On our jig borer a follower feels a correction strip on the table, and its small swing must reach a plunger near the handwheel, which shifts the vernier. This rod carries the swing along the bed. We need 40 a year.

Two arms sit on the rod, each 8 mm thick with an 8 mm bore and a 4 mm cross pin. Their mid-planes are 663 mm apart, and both must keep their angle to each other. The rod turns in two fixed eyes, 16 mm wide with 8 mm bores, centred 12.2 mm inside the arms. The bed's side is 10 mm from the axis.

The rod turns 0.8° each way. The plunger presses on its arm 30.5 mm from the axis with 10 N, steady within 5%. One millimetre at the plunger changes the reading by 0.013 mm. Cutting oil may drip on it.

What matters here is twist, not strength. The plunger puts 10 N × 30.5 mm = 0.3 N m into the rod. Over 663 mm, an 8 mm steel rod winds up by about 0.4°, or 0.2 mm at the plunger. That part is constant and disappears when the scale is zeroed. Only the 5% change in force remains: 0.01 mm at the plunger, about 0.0001 mm of reading. A thicker rod would gain nothing.

So it is bright C45 bar, sawn to 671 mm and ground centreless to 7.95 mm. That leaves 0.05 mm in the eyes' bores, and one diameter serves eyes and arms alike.

The 4 mm pin holes lie 4 mm from each end, which brings the arms flush with the ends and leaves 0.2 mm between each arm and its eye. The arms thus also keep the rod from sliding out. Both holes are drilled parallel, because they set the angle between the arms.

CAD program (CadQuery, mm):

```python
"""Table corrector rod."""

import cadquery as cq

PLAY = 0.05
WHEEL_X = -740
TABLE_ROD_D = 8
FOLLOWER_X = -15
ARM_T = 8
PLUNGER_AT = (62, 30.5)

TABLE_ROD_L = FOLLOWER_X + ARM_T - WHEEL_X - PLUNGER_AT[0]

rod = (
    cq.Workplane("XY")
    .circle((TABLE_ROD_D - PLAY) / 2)
    .extrude(TABLE_ROD_L)
    .faces("<Z or >Z")
    .edges()
    .chamfer(0.5)
)

cross_holes = (
    cq.Workplane("XZ")
    .pushPoints([(0, station) for station in (ARM_T / 2, TABLE_ROD_L - ARM_T / 2)])
    .circle(4 / 2)
    .extrude(TABLE_ROD_D, both=True)
)

result = rod.cut(cross_holes)
```
